Right-hand outer shell of a delivery robot's cabinet, 2,000 a year. No screw may show.

Origin: robot axis at floor level; x right, y back; mm. The styled face is given: half width 241 at z = 330, 195 from 600 to 650, 208 at 860.

- Below, the cabinet's foot ends at z = 332. Above, the console's seam climbs from z = 870 at the front to 951 at y = 71, and falls to 932.
- Front and rear shells end at y = ∓140.4. Over their last 5 mm only the outer 1.4 of their wall remains, as a lip over your part.
- Columns with outer faces at x = 176 have cross holes at y = -35 and 100, z = 510 and 745, open to 4.2 screws from inside.
- A lamp pod's bosses end at x = 221, at (y,z) = (-45,795) and (-15,822); its leads pass at (-60,858).
- An LED strip inside lights a lens outside, along a line from (-140,623) to (30,665).

Expect hand pushes of 50 N and luggage knocks.

A face that curves both ways, with bosses behind it, is a job for injection-moulded ABS; I keep the wall at 3 mm.

Front and rear edges thin to 1.4 mm tongues, 5 mm long, that lie under the neighbours' lips. With 0.2 mm between them the joint makes up the full wall, and nothing shows through the 0.4 mm seam. The lips keep the edges from standing out, but nothing backs the tongues against a push inward. The shell goes in a little to the rear and slides forward under the front lip.

Four bosses run inward to the columns at x = 176. Screws come through the columns from inside, so none shows, and a 50 N push over a boss goes straight into the frame. Elsewhere the wall must bend to carry it there: the front edge stands 105 mm from the nearest bosses, the lower one 178 and the upper one up to 206. How far the edges give way is still to be tried, on a prototype in ABS; if a seam sinks visibly, the front and rear shells need tabs behind the tongues, the console behind the upper edge, and the frame behind the lower one.

On a plain wall the bosses would be likely to leave sink marks on the styled face: where they meet it they are 2.7 to 3.1 mm thick round the bore, and a 3 mm wall hides only about 1.8. So the bore and a groove about 2 mm wide round each boss go 1 mm into the wall. The thickest spot is then 3.2 mm instead of 3.8, little more than the wall itself. But the groove leaves 2 mm of wall, with 44% of the bending strength, just where pushes and knocks reach the boss; so the prototype must have it too, and be knocked with a suitcase as well as pushed.

The lamp pod's two seats are hollow studs raised to x = 221, each with a 4.5 mm hole for a screw from inside. A 12 mm hole passes its leads. A slot 5 mm high follows the lamp line; strip and lens cover it from both sides.

The part in CadQuery (millimetres):

```python
"""Side shell right."""

import math
import cadquery as cq

WALL = 3
DRAFT = math.tan(math.radians(1))
SLIGHT_DRAFT = math.tan(math.radians(0.6))
SEAM = 0.4
LAP = 5
LAP_T = 1.4
BOSS_D, PILOT_D = 8.2, 3.3  # for 4.2 tapping screws
GROOVE_W, GROOVE_DEPTH = 2, 1  # round the bosses, against sink marks
WELL_D = 11
CLEAR = {3: 3.4, 4: 4.5, 5: 5.5, 6: 6.6}
FOOT_TOP = 332
CORNER_R = 35
CABINET = [
    (280, 241, 241, 241, 148, 144, 146, 146),
    (330, 241, 241, 241, 148, 144, 146, 146),
    (360, 232, 238, 236, 150.5, 145, 146, 146),
    (400, 214, 231, 226, 150, 145, 146, 147),
    (440, 204, 224, 217, 150, 145, 145, 148),
    (500, 203, 213, 209, 150, 145, 145, 148),
    (560, 203, 201, 207, 150, 145, 145, 148),
    (600, 203, 195, 207, 150, 145, 145, 148),
    (650, 203, 195, 207, 150, 145, 145, 148),
    (700, 203, 197, 207, 150, 145, 146, 148),
    (770, 203, 202, 207, 151, 145, 150, 146),
    (860, 203, 208, 207, 152, 144.5, 157, 141),
    (1010, 203, 212, 207, 153, 144, 164, 135),
]
SHELL_Z, SIDE_Y = FOOT_TOP + SEAM, 140
RIM = [(-300, 858), (-172, 858), (71, 951), (SIDE_Y - 5, 932), (300, 932)]  # y, z of the shells' upper edge
SIDE_SCREW_Z = (510, 745)
BELT_Z = 623
SIDE_BELT_END = (30, 665)
EAR_SCREWS, EAR_SEAT = [(-45, 795), (-15, 822)], 221
EAR_LEADS = (-60, 858)
UPRIGHT = 20
UPRIGHT_X = 166
UPRIGHT_Y = (-35, 100)
LEFT = -1
RIGHT = 1


def turned(at, way, *points):
    """A round solid along x from the points (r, distance along way) of its section."""
    return (
        cq.Workplane("XY", origin=at)
        .polyline([(way * length, r) for r, length in points])
        .close()
        .revolve(360, (0, 0, 0), (1, 0, 0))
    )


def block(x, y, z):
    """A box between two values on each axis."""
    return cq.Workplane("XY", origin=(x[0], y[0], z[0])).box(x[1] - x[0], y[1] - y[0], z[1] - z[0], centered=False)


def boss(at, way, length=60):
    """A drafted screw boss whose end is at a point; it runs along way into the wall."""
    r, bore, taper = BOSS_D / 2, PILOT_D / 2, length * SLIGHT_DRAFT
    return turned(at, way, (bore + 0.5, 0), (r, 0), (r + taper, length), (bore - taper, length), (bore, 0.5))


def groove(at, way, length=60):
    """The drafted room of a boss and the groove round it, from the boss's end along way."""
    r = BOSS_D / 2 + GROOVE_W
    return turned(at, way, (0, 0), (r + length * SLIGHT_DRAFT, 0), (r, length), (0, length))


def well(at, way, depth, d=WELL_D, length=70):
    """A drafted pocket with its flat floor at a point, open along way, and grown by depth."""
    r = d / 2 + depth
    return turned(at, way, (0, -depth), (r, -depth), (r + (length + depth) * 2 * DRAFT, length), (0, length))


def row_at(z):
    """The cabinet's sizes at a height, on curves that pass through its rows and never overshoot them."""

    def rate(i, c):
        a, b = CABINET[max(0, min(i, len(CABINET) - 2)) :][:2]
        return (b[c] - a[c]) / (b[0] - a[0])

    def slope(i, c):
        p, q = rate(i - 1, c), rate(i, c)
        return 2 * p * q / (p + q) if p * q > 0 else 0

    k = max(0, min(len(CABINET) - 2, sum(row[0] <= z for row in CABINET) - 1))
    a, b = CABINET[k : k + 2]
    h = b[0] - a[0]
    t = (z - a[0]) / h
    return [(1 + 2 * t) * (1 - t) ** 2 * a[c] + t * (1 - t) ** 2 * h * slope(k, c) + t * t * (3 - 2 * t) * b[c] + t * t * (t - 1) * h * slope(k + 1, c) for c in range(1, 8)]


def centre_of(a, b, c):
    """The centre of the arc through three points, each a complex number."""
    w = (c - a) / (b - a)
    return a + (b - a) * (w - abs(w) ** 2) / (2j * w.imag)


def radius_at(z, angle, depth=0.0):
    """How far the skin lies from the robot's axis. A section is a front, two side and a rear arc with rounded corners."""
    front, half, back, fx, fy, bx, by = row_at(z)
    f, b, r = complex(fx, -fy), complex(bx, by), CORNER_R - depth
    way = complex(abs(math.cos(math.radians(angle))), math.sin(math.radians(angle)))
    fore, side, aft = centre_of(-f.conjugate(), (CORNER_R - front) * 1j, f), centre_of(f, half - CORNER_R, b), centre_of(b, (back - CORNER_R) * 1j, -b.conjugate())
    arcs = [(fore, abs(f - fore) + r), (f, r), (side, abs(f - side) + r), (b, r), (aft, abs(b - aft) + r)]
    ends = [p + (p - c) / abs(p - c) * r for p, c in ((f, fore), (f, side), (b, side), (b, aft))]
    centre, radius = arcs[sum(end.imag / abs(end) < way.imag for end in ends)]
    return (centre / way).real + math.sqrt(radius**2 - (centre / way).imag ** 2)


def section(z, depth):
    """A closed level curve of the skin."""

    def point(angle):
        r, a = radius_at(z, angle, depth), math.radians(angle)
        return cq.Vector(r * math.cos(a), r * math.sin(a), z)

    quarter = (0, 14, 26, 33, 37, 41, 45, 49, 53, 57, 64, 76)
    halves = [[start + q + a for q in (0, 90) for a in quarter] + [start + 180] for start in (0, 180)]
    return cq.Wire.assembleEdges([cq.Edge.makeSpline([point(a) for a in half], parameters=half) for half in halves])


def skin(depth=0.0):
    """The cabinet as one solid, depth under its outer face."""
    return cq.Workplane(obj=cq.Solid.makeLoft([section(z, depth) for z in range(290, 1000, 26)]))


def under_rim():
    """All that lies below the seam between the shells and the console."""
    return (
        cq.Workplane("YZ")
        .polyline([(RIM[0][0], 250), (RIM[-1][0], 250), *RIM[::-1]])
        .close()
        .extrude(300, both=True)
    )


def shell_room(x, y):
    return under_rim().intersect(block(x, y, (SHELL_Z, 1000)))


def across(y):
    """All of the cabinet's room between two values of y."""
    return block((-260, 260), y, (300, 980))


def side_belt_outline(height, start, end):
    """A band on the side that climbs along the lamp line toward the back, with round ends."""
    dy, dz = SIDE_BELT_END[0] + SIDE_Y, SIDE_BELT_END[1] - BELT_Z
    middle = (start + end) / 2
    return (
        cq.Workplane("YZ", origin=(170, 0, 0))
        .pushPoints([(-SIDE_Y + dy * middle, BELT_Z + dz * middle)])
        .slot2D(math.hypot(dy, dz) * (end - start) + height, height, math.degrees(math.atan2(dz, dy)))
        .extrude(60)
    )


def side_form(depth):
    """The right side of the skin with the two hollow studs that carry the lamp pod."""
    form = skin(depth)
    for y, z in EAR_SCREWS:
        form = form.union(well((EAR_SEAT - WALL, y, z), LEFT, WALL - depth, length=24))
    return form


def make_side_shell_right():
    ends = [(UPRIGHT_X + UPRIGHT / 2, y, z) for y in UPRIGHT_Y for z in SIDE_SCREW_Z]
    groove_skin = skin(WALL - GROOVE_DEPTH)
    inside = side_form(WALL)
    for at in ends:
        inside = inside.union(groove_skin.intersect(groove(at, RIGHT)))
    for at in ends:
        inside = inside.cut(boss(at, RIGHT))

    part = side_form(0).intersect(shell_room((150, 260), (-SIDE_Y - LAP, SIDE_Y + LAP)))
    part = part.cut(inside)  # bores and grooves go into the wall
    lap_skin = skin(WALL - LAP_T)
    for y in ((-160, -SIDE_Y), (SIDE_Y, 160)):
        part = part.cut(across(y).cut(lap_skin))  # leaves the tongues under the front and rear shells
    part = part.cut(side_belt_outline(5, 0.08, 0.97))

    ear = cq.Workplane("YZ", origin=(190, 0, 0))
    part = part.cut(ear.pushPoints(EAR_SCREWS).circle(CLEAR[4] / 2).extrude(50))
    return part.cut(ear.pushPoints([EAR_LEADS]).circle(6).extrude(50, combine=False))


result = make_side_shell_right()
```
